Design the hand knob with which a setter nudges a ball-screw slide while the power is off. It sits on the motor's rear shaft, 6.35 mm in diameter and standing 16 mm out of the motor, with a flat 2.7 mm from the axis over its last 13 mm. The screw's lead is 4 mm, and the setter wants to read moves of 0.2 mm. Expect up to 0.5 N m by hand. The shaft lies 31 mm above the table top. Two slides in each stage have one, so 120 a year, used in a clean room.

One turn moves the slide 4 mm, so 20 marks give 0.2 mm each. They are engraved on a 46 mm collar at the motor's side, long and short in turn. Without a fixed mark to read them against, 0.2 mm could only be guessed, so the motor's designer is asked for an index line on top of the case: white, 0.8 mm wide like the marks and 5 mm long, up to the rear edge above the collar. The marks start at the collar's edge beside it, 7.2 mm apart. On the 57 mm case the line lies 5.5 mm higher than they do, so an eye 10° to one side misreads by 1 mm, which is only 0.03 mm of travel. A 2 mm groove parts the collar from a grip of 45 mm, so fingers stay off the scale. At the grip, 0.5 N m takes 0.5 / 0.0225 = 22 N, and the collar still clears the table by 8 mm.

The knob is turned from 6061-T6 in one profile, 17 mm long, and anodized red so that it is easy to find. The bore is 6.37 mm, a slip fit on the shaft. An M4 set screw enters through the middle of the grip, 12.5 mm from the motor's side, where it meets the flat. At 16 mm long it ends about 4 mm below the surface, out of the fingers' way.

The part in build123d (millimetres):

```python
"""Slide knob."""

import math
from collections import namedtuple
from functools import cache
from build123d import *

PX = (1, 0, 0)
NZ = (0, 0, -1)
PITCH = {2.5: 0.45, 3: 0.5, 4: 0.7, 5: 0.8, 6: 1}
CLEARANCE = {2.5: 2.9, 3: 3.4, 4: 4.5, 5: 5.5, 6: 6.6}
COUNTERBORE = {2.5: 5.2, 3: 6, 4: 8, 5: 9.5, 6: 11}
LEAD_IN, SLIP = 0.4, 0.02  # chamfer at a seat, play of a slip fit
Holes = namedtuple("Holes", "name kind size depth out points through sunk", defaults=(False, 0))


def ring(diameter, count, start=0):
    return [tuple(diameter / 2 * f(math.radians(start + 360 * k / count)) for f in (math.cos, math.sin)) for k in range(count)]


def at_z(z, points):
    return [(x, y, z) for x, y in points]


STUB = 6.35
Knob = namedtuple("Knob", "collar_d grip_d collar groove length bore set_screw set_length flat")
BIG_KNOB = Knob(46, 45, 6, 2, 17, STUB, 4, 16, 2.7)
KNOB_GROOVE = 1.5
KNOB_EDGE = 0.8
KNOB_TICKS = 20
TICK_D, TICK_OUT, TICK_SHORT, TICK_LONG = 0.8, 0.1, 2.5, 4.5


def knob_set_screw(knob):
    return Holes("set screw", "tapped", knob.set_screw, knob.grip_d / 2, PX, [(knob.grip_d / 2, 0, (knob.collar + knob.groove + knob.length) / 2)])


CUT = Mode.SUBTRACT
UPWARD, DOWNWARD = (Align.CENTER, Align.CENTER, Align.MIN), (Align.CENTER, Align.CENTER, Align.MAX)


def drill(*sets):
    for holes in sets:
        d = CLEARANCE[holes.size] if holes.kind == "clear" else holes.size
        with Locations(*[Plane(p, z_dir=holes.out) for p in holes.points]):
            Cylinder(d / 2, holes.depth, align=DOWNWARD, mode=CUT)
            if holes.kind == "tapped" and not holes.through:
                Cylinder((d - PITCH[d]) / 2, holes.depth + 2 * PITCH[d], align=DOWNWARD, mode=CUT)
            if holes.kind == "bored":
                Cone(d / 2, d / 2 + LEAD_IN, LEAD_IN, align=DOWNWARD, mode=CUT)
            if holes.sunk:
                with Locations((0, 0, -holes.sunk)):
                    Cylinder(COUNTERBORE[holes.size] / 2, holes.sunk + 3, align=UPWARD, mode=CUT)


def outline(plane, corners):
    """A face through corners (u, v), or (u, v, radius) where one is rounded."""
    with BuildSketch(plane) as sketch:
        Polygon(*[c[:2] for c in corners], align=None)
        for corner in corners:
            if len(corner) > 2:
                fillet(sketch.vertices().sort_by_distance((*corner[:2], 0))[0], corner[2])
    return sketch.sketch


def turned(corners, mode=Mode.ADD):
    """Revolves corners (diameter, z) about z."""
    revolve(outline(Plane.XZ, [(d / 2, z) for d, z in corners]), Axis.Z, mode=mode)


def ticks(diameter, count, z, way):
    """Scale marks engraved in a rim from its edge at z; every second one is long."""
    marks = ring(diameter + 2 * TICK_OUT, count)
    return [Holes("scale", "tick", TICK_D, length, way, at_z(z, marks[k::2])) for k, length in enumerate((TICK_LONG, TICK_SHORT))]


def knob_profile(knob):
    grip = knob.collar + knob.groove
    waist = knob.grip_d - 2 * KNOB_GROOVE
    return [(knob.bore + SLIP, 0), (knob.collar_d, 0), (knob.collar_d, knob.collar), (waist, knob.collar), (waist, grip), (knob.grip_d, grip),
            (knob.grip_d, knob.length - KNOB_EDGE), (knob.grip_d - 2 * KNOB_EDGE, knob.length), (knob.bore + SLIP, knob.length)]


def dial_knob(knob):
    with BuildPart() as part:
        turned(knob_profile(knob))
        drill(knob_set_screw(knob), *ticks(knob.collar_d, KNOB_TICKS, 0, NZ))
    return part.part


@cache
def make_slide_knob():
    return dial_knob(BIG_KNOB)


result = make_slide_knob()
```
